A water chamber on a firefighting robot has two square end plates, 280 mm across with 50 mm corner radii, held 94 mm apart. Design the side wall between them, as one half of the way round; two identical halves meet on the chamber's centre line.

- It must stay within the outline of the end plates and join both along its full edge.
- Inside, keep a clear square of at least 255 mm for the flow, with rounded corners.
- Pressure is 10 bar, with 8,000 L/min passing through.
- Fresh, foul or salt water may stand in it.
- 48 halves a year.

Under pressure the flat sides bulge between the end plates, so the 94 mm gap is the span that counts. With both edges welded, bending in an 8 mm wall is 1 MPa × 94² / (2 × 8²) = 69 MPa. A 5 mm wall would see 177 MPa, too close to the yield of 316, which is about 200 MPa.

Each half is a U, laser-cut from 8 mm stainless 316 and folded twice. It is 278 mm across the back with 139 mm legs, so the outside stays 1 mm within the end plates and the inside clears 262 mm. The U stays open, so it lifts off the press tool freely; a closed square would not.

The bends have a 47 mm inside radius, gentle for 8 mm plate and close to the plates' corners. The two seams fall in the middle of flat sides, away from the bends.

The 69 MPa peaks at the welded edges, so the welds must be as deep as the wall. With square edges they couldn't be: the last end plate can be welded only from outside, and the 1 mm step there takes no more than a 1 mm fillet. So every welded edge has a bevel on its outside, 7 mm deep, at 45° along the end plates and 30° at the two seams, where the halves form a 60° groove. A first TIG run, with argon inside the chamber, melts through the 1 mm left at the root, and the groove is then filled to the wall's outside. The bevels are milled on the flat blank, where every edge is straight.

CAD program (FreeCAD, mm):

```python
"""Manifold shell. One of two halves, welded together."""

import math
import FreeCAD as App
import Part
from FreeCAD import Vector

MANIFOLD = 280
MANIFOLD_R = 50
MANIFOLD_SHELL = 94
MANIFOLD_WALL = 8
WELD_BEVEL = 7  # its depth; the 1 mm left is melted through by the first run


def rounded(reach, radius):
    """A block from x = 0 to reach and reach to either side in z, its two far corners rounded."""
    block = Part.makeBox(reach, MANIFOLD_SHELL, 2 * reach, Vector(0, -MANIFOLD_SHELL / 2, -reach))
    corners = [e for e in block.Edges
               if abs(e.CenterOfMass.x - reach) < 0.01 and abs(e.CenterOfMass.y) < 0.01]
    return block.makeFillet(radius, corners)


half = MANIFOLD / 2 - 1
radius = MANIFOLD_R - 3  # inside the bends
shell = rounded(half, radius + MANIFOLD_WALL).cut(rounded(half - MANIFOLD_WALL, radius))

# the weld bevels: 45 degrees along the end plates, running on round the bends, and 30 degrees at the seams
edges = [e for e in shell.Edges
         if abs(e.CenterOfMass.x - half) < 0.01 and abs(e.CenterOfMass.z) < 0.01]
shell = shell.makeChamfer(WELD_BEVEL, edges)
root, rise = half - WELD_BEVEL, 2 * WELD_BEVEL
for s in (1, -1):
    wedge = [
        Vector(0, -MANIFOLD_SHELL, s * root),
        Vector(0, -MANIFOLD_SHELL, s * (root + rise)),
        Vector(rise * math.tan(math.radians(30)), -MANIFOLD_SHELL, s * (root + rise)),
    ]
    face = Part.Face(Part.makePolygon(wedge + wedge[:1]))
    shell = shell.cut(face.extrude(Vector(0, 2 * MANIFOLD_SHELL, 0)))

result = shell.removeSplitter()
Part.show(result)
```
